Air cooling for one thermoelectric module, through the aluminium sink plate it sits on.

- Heat to shed: 73 W, with the plate no more than about 30 K above the incoming air.
- Air: about 20 m³/h, flowing straight along the plate's 100 mm width.
- The packs stand in a column at 58 mm pitch. Clamping screws with 9 mm washers sit in the lanes between them, and must stay reachable from outside.
- The duct wall is 49 mm above the plate.
- The whole unit is carried by hand, so weight counts.
- 12,000 a year.

73 W into 20 m³/h of air needs much surface in little weight. A strip of 0.4 mm 3003 brazing sheet, folded to and fro, gives it: the sheet brings its own braze, and the flat folds give it feet on the plate. Extruded fins this thin and tall are hard to make.

There are 18 fins at 2.7 mm pitch, 48 mm high and 100 mm long. The 17 gaps have 17 × 2 × 47.6 × 100 mm = 0.16 m² of surface. With about 40 W/m²K and 60% fin efficiency, 73 W needs 73 / (40 × 0.16 × 0.6) = 19 K. The air itself warms by 12 K, so the mean is near 25 K; to be tested.

The height leaves 1 mm to the duct wall. The pack is 46.3 mm wide, which leaves lanes of 11.7 mm for the washers and a hex key. The gaps run straight with the air and are 2.3 mm wide.

CAD program (OpenSCAD, mm):

```openscad
// Fin pack.

$fn = 96;

SINK_W = 100;
FIN_T = 0.4;
FIN_PITCH = 2.7;
FIN_H = 48;
FIN_COUNT = 18;

eps = 0.01;

pack_w = (FIN_COUNT - 1) * FIN_PITCH + FIN_T;
gap = FIN_PITCH - FIN_T;

// Folded strip: the gaps open at the bottom and at the top in turn
module fin_profile() {
    difference() {
        translate([-pack_w / 2, 0])
            square([pack_w, FIN_H]);
        for (k = [0 : FIN_COUNT - 2])
            translate([FIN_PITCH * (k + 1 - FIN_COUNT / 2) - gap / 2,
                       k % 2 == 0 ? -eps : FIN_T])
                square([gap, FIN_H - FIN_T + eps]);
    }
}

module pack() {
    rotate([90, 0, 90])
        linear_extrude(height = SINK_W, center = true)
            fin_profile();
}

pack();
```
